- Closes the wiring room of a small motor, and comes off for repairs.
- Datum: rear face of the motor's end cap, z rearward.
- Cap: 75 outside, room bore 51 H8; its top is cut flat at 36 from the axis.
- Four M3 threads, 6.5 deep, on a 62 circle at 30°, 120°, 210° and 300° from the top.
- A full-face rubber gasket lies between, 0.4 thick when squeezed.
- Wires stay in front of z = -4.
- 400 V inside, so IP54 against dust, ink mist and wash-up fluid.
- The unit's length allows up to 10 mm here. 300 a year.

The cover has to press a thin gasket evenly from only four screws, about 44 mm apart, so it needs stiffness more than strength. I turn it from 303 stainless: a disc 75 across and 2.5 thick, backed by a solid spigot that makes the middle 5.5 thick.

The spigot is 50.96 in the 51 bore. It centres the cover, so the rims line up and the screws find their threads. It is 3 long and enters the room by 2.6 mm once the gasket is squeezed, short of the wires.

Spigot and rim are cut in one chucking, the outer face in the next, then four plain 3.4 holes are drilled. An M3 x 8 screw gets about 5 mm of thread and doesn't bottom. The outer edge has a 0.8 mm chamfer, kind to hands and rags. Bare stainless stands up to the wash-up fluid.

CAD program (FreeCAD, mm):

```python
"""Rear cover. Here z = 0 is the rim's face on the gasket, 0.4 behind the end cap's rear face; z points rearward and x to the top."""

from math import cos, radians, sin
import FreeCAD as App
import Part
from FreeCAD import Vector

CLEARANCE = {2.5: 2.9, 3: 3.4, 4: 4.5, 6: 6.6, 10: 11}
EDGE = 0.3
MOUTH = 0.2
PLAY = 0.04
MOTOR_D = 75
COVER_T = 2.5
COVER_CIRCLE = 62
COVER_ANGLE = 30
COVER_SPIGOT_L = 3
TERMINAL_ROOM_D = 51


def around(circle, count, start=0):
    """Points evenly spaced on a pitch circle."""
    return [(circle / 2 * cos(radians(start + k * 360 / count)), circle / 2 * sin(radians(start + k * 360 / count))) for k in range(count)]


def chamfer_rim(shape, z, size):
    """Chamfer the circular edge at height z."""
    return shape.makeChamfer(size, [e for e in shape.Edges if abs(e.CenterOfMass.z - z) < 1e-4])


def drilled(d, depth):
    """What a drill takes out below z = 0, with a chamfered mouth."""
    down = Vector(0, 0, -1)
    mouth = Part.makeCone(d / 2 + MOUTH, d / 2, MOUTH, Vector(0, 0, 0), down)
    bore = Part.makeCylinder(d / 2, depth - MOUTH, Vector(0, 0, -MOUTH), down)
    return mouth.fuse(bore)


COVER_HOLES = around(COVER_CIRCLE, 4, COVER_ANGLE)

spigot = Part.makeCylinder((TERMINAL_ROOM_D - PLAY) / 2, COVER_SPIGOT_L, Vector(0, 0, -COVER_SPIGOT_L))
spigot = chamfer_rim(spigot, -COVER_SPIGOT_L, EDGE)

cover = Part.makeCylinder(MOTOR_D / 2, COVER_T)
cover = chamfer_rim(cover, 0, MOUTH)
cover = chamfer_rim(cover, COVER_T, 0.8)
cover = cover.fuse(spigot).removeSplitter()

# the drill runs 1 mm past the rim's face
hole = drilled(CLEARANCE[3], COVER_T + 1)
cover = cover.cut([hole.translated(Vector(x, y, COVER_T)) for x, y in COVER_HOLES])

result = cover
Part.show(result)
```
